An analyzer's pipetting needle is soaked in cleaning solution now and then. The solution stands in a small vessel in the deck, which the user takes out, fills and puts back.

- Datum: the deck's top surface. The deck is 1.5 mm sheet with a round hole of 20.4 mm.
- The needle is 1.5 mm thick and comes down on the hole's axis, to 30 mm below the datum.
- When the needle moves across the deck, its tip passes 27 mm above the datum.
- 80 mm is free below the deck.
- It holds at least 8 mL and stands by its own weight.
- Wash wells nearby may splash; their water shouldn't run in.
- The solution is corrosive and is rinsed out daily.
- 300 a year.

Daily contact with a corrosive solution calls for 316 stainless steel, passivated. At 300 a year I turn it from bar in one piece, with no joint to leak.

The body is 20 mm across, so it drops into the hole with 0.2 mm of play all round. Above the deck it widens to 23 mm, and this shoulder carries it. A chamfer at the bottom helps it find the hole.

The bore is 16 mm wide and reaches from 14 mm above the deck to 34 mm below. The needle stops 4 mm above the floor. The volume is π x 8² x 48 = 9.7 mL, so 8 mL leaves some freeboard.

The 14 mm collar does two jobs: it keeps water on the deck from running in, and fingers can grip it to lift the cup out. The passing needle clears it by 13 mm.

CAD program (build123d, mm):

```python
"""Cleaning cup."""

import math
from functools import cache
from build123d import *

WELL_D = 20
CLEAN_D = 23


def outline(corners):
    """A face through (u, v) corners; a third number rounds that corner."""
    points, ends, edges = [Vector(c[0], c[1]) for c in corners], [], []
    for k, (corner, p) in enumerate(zip(corners, points)):
        a, b = (points[k - 1] - p).normalized(), (points[(k + 1) % len(points)] - p).normalized()
        r, half = corner[2] if len(corner) > 2 else 0, math.radians(a.get_angle(b)) / 2
        ends.append((p + a * (r / math.tan(half)), p + (a + b).normalized() * (r / math.sin(half) - r), p + b * (r / math.tan(half))) if r else (p,))
    for here, after in zip(ends, ends[1:] + ends[:1]):
        edges += [Edge.make_three_point_arc(*here)] if len(here) > 1 else []
        edges += [Edge.make_line(here[-1], after[0])] if (here[-1] - after[0]).length > 1e-6 else []
    return Face(Wire(edges))


def turned(corners, mode=Mode.ADD):
    """A (radius, z) outline revolved about z."""
    revolve(Plane.XZ * outline(corners), Axis.Z, mode=mode)


@cache
def make_cleaning_cup():
    r = WELL_D / 2
    with BuildPart() as cup:
        turned([(8, 14), (CLEAN_D / 2 - 0.5, 14), (CLEAN_D / 2, 13.5), (CLEAN_D / 2, 0), (r, 0), (r, -39), (r - 1, -40), (0, -40), (0, -34), (8, -34)])  # lifts out for filling
    return cup.part


result = make_cleaning_cup()
```
